On top of a robot's elbow a box guides the cable harness from the arm to the motors. Design its base, which also has to close the box's rear.

Zero is on the casting's pad, with y along the elbow axis (rear is plus) and z up. The pad spans x −75 to 126 and y −122 to 66, with two M10 threads at x −46 and 76, y −104. Only its front part, up to y 0, lies at z 0; behind that the cast face falls away, and is 3.5 mm lower at the rear edge.

- Harness in: from below at x 0, y −246, in a rubber sleeve for a 50 mm hole.
- Harness out: to the rear at x 0, z 54, in a grommet for a 63 mm hole in 5 mm sheet.
- Hood: open at the rear, 105 high, with its side walls notched at the lower rear corners, 7 long and 6 high, to clear a bend; outside corners at (−75, −282), (76, −282) and (138, 66); four M5 screws from above at (−60, −254), (64, −254), (116, 50) and (−60, 50).
- One M5 earth screw.

Allow 200 N of harness pull at the inlet. 400 a year.

The grommet asks for 5 mm sheet, and that suits the rest: M5 threads hold in it without nuts. So the base is one piece of S235, laser-cut and folded once. The rear edge turns up to z 110, level with the hood's top, and closes the open side.

The outline follows the hood, 151 mm wide in front and 212 at the rear, so the box has no ledge. That makes the floor overhang the pad by 160 mm toward the harness. At the pad's edge it is about 180 mm wide; 200 N at the inlet, 124 mm out, bends it to 24,800 / 750 = 33 MPa. The two M10 lie 18 mm behind that edge and take about 700 N each.

The earth thread is at (−44, −160), beside the harness's path.

CAD program (OpenSCAD, mm):

```openscad
// Elbow box floor. Its back is folded up, and closes the hood.

$fn = 96;
eps = 0.1;

TOWER_CLEAR = 11;  // clears M10
TAP = 5;           // M5 threads

BUNDLE_HOLE = 50;
GROMMET_HOLE = 63;
BOX_BACK = 66;
TOWER_SCREWS = [[-46, -104], [76, -104]];
HOOD_HIGH = 105;
FLOOR_T = 5;
FLOOR_FRONT = [[-75, -282], [76, -282]];
FLOOR_REAR = [[137, BOX_BACK - 6], [137, BOX_BACK + 14], [-75, BOX_BACK + 14]];
FLOOR_ROUND = 4;
FLOOR_BACK = BOX_BACK + 3;
HOOD_SCREWS = [[-60, -254], [64, -254], [116, 50], [-60, 50]];
HOOD_INLET = [0, -246];
HOOD_OUTLET = [0, 54];
FLOOR_EARTH = [-44, -160];

function arc(c, r, from, to, n = 24) =
    [for (i = [0:n]) let (a = from + (to - from) * i / n) c + r * [cos(a), sin(a)]];

// The section of the bent sheet, r is the inside radius of its bend.
module strip(start, back, high, t, r) {
    c = [back - t / 2 - r, t + r];
    polygon(concat(
        [[start, 0]],
        arc(c, r + t, -90, 0),
        [[back + t / 2, high], [back - t / 2, high]],
        arc(c, r, 0, -90),
        [[start, t]]
    ));
}

// Only the front corners are rounded.
module floor_plan() {
    hull() {
        offset(r = FLOOR_ROUND) offset(delta = -FLOOR_ROUND)
            polygon(concat(FLOOR_FRONT, FLOOR_REAR));
        polygon(FLOOR_REAR);
    }
}

// Through holes in the floor.
module drill(places, d) {
    for (p = places)
        translate([p[0], p[1], -eps])
            cylinder(d = d, h = FLOOR_T + 2 * eps);
}

difference() {
    intersection() {
        rotate([90, 0, 90])
            linear_extrude(300, center = true)
                strip(-300, FLOOR_BACK, FLOOR_T + HOOD_HIGH, FLOOR_T, FLOOR_T);
        translate([0, 0, -eps])
            linear_extrude(FLOOR_T + HOOD_HIGH + 2 * eps)
                floor_plan();
    }
    translate([HOOD_OUTLET[0], FLOOR_BACK, HOOD_OUTLET[1]])
        rotate([90, 0, 0])
            cylinder(d = GROMMET_HOLE, h = 2 * FLOOR_T, center = true);
    drill([HOOD_INLET], BUNDLE_HOLE);
    drill(TOWER_SCREWS, TOWER_CLEAR);
    drill(HOOD_SCREWS, TAP);
    drill([FLOOR_EARTH], TAP);
}
```
